At each end of a multirotor's motor rails, something must join the two rails to the guard ring. Please design that piece; we need 1,600 a year.

Measure from the ring's outer face and from the rails' centreline. The ring is 3 mm laminate, 8.7 mm wide here, with two M3 threaded standoffs behind it at 9 mm either side of the centreline. The rails are 3 mm laminate on edge with inner faces 35 mm apart. Each has a countersunk M3 hole 5 mm from the ring's face, in line with the standoffs, in a strip 9.5 mm wide.

Propeller tips pass 4.9 mm inboard of the standoffs' line, so keep clear of that. In a hard pull-out the rails put about 8 N on the joint, up or down. Knocks on the ring come on top.

With 8 N to carry, the screws set the sizes. The piece is a shallow channel: a 2 mm web against the ring and two legs that fill the 35 mm between the rails.

The legs are 4 mm thick, which gives an M3 screw eight turns of thread. Bent 2 mm sheet would give four, and would need nuts in a cramped place. An extruded channel would suit the shape, but 1,600 slices of 7 mm are only 11 m a year, too little for a die. So it is milled from 7075 plate, cross-drilled and anodised.

At 7 mm thick it reaches 3.5 mm inboard of the screws, 1.4 short of the blade tips. The legs are 8.5 mm high, with 2 mm of metal beyond the thread. The inner corners have a 1.3 mm radius, which suits the cutter and still clears the button heads on the web.

The model, in OpenSCAD:

```openscad
// Rail bracket, lying flat. x counts from the rails' centreline. y is the height from midway between
// the craft's two guard plates; the ring is part of the lower one, its outer face at y = -17, and the legs point to -y.

$fn = 96;

PLATE = 3;
BAY = 14;                                    // half the room between the guard plates
DECK = BAY + PLATE;                          // their outer faces
M3_CLEAR = 3.2;
END_POST = 9;
RAIL_GAP = 35;
RAIL_IN = RAIL_GAP / 2;
END_SCREW_Z = -22;
FLANGE = 2;
MILL_R = 1.3;
BRACKET_T = 7;
LUG = 4;
LUG_LOW = -25.5;
SIDES = [-1, 1];
eps = 0.01;

// A whole outline from its half at +x.
function across_x(half) =
    concat(half, [for (i = [len(half) - 1 : -1 : 0]) [-half[i][0], half[i][1]]]);

under = -DECK - FLANGE;
inner = RAIL_IN - LUG;
half = [[RAIL_IN, -DECK], [RAIL_IN, LUG_LOW], [inner, LUG_LOW], [inner, under]];

difference() {
    linear_extrude(BRACKET_T)
        offset(r = -MILL_R) offset(delta = MILL_R)
            polygon(across_x(half));

    for (s = SIDES)
        translate([s * END_POST, -DECK + eps, BRACKET_T / 2])
            rotate([90, 0, 0])
                cylinder(d = M3_CLEAR, h = FLANGE + 2 * eps);

    translate([0, END_SCREW_Z, BRACKET_T / 2])
        rotate([0, 90, 0])
            cylinder(r = 1.5, h = RAIL_GAP + 2 * eps, center = true);
}
```
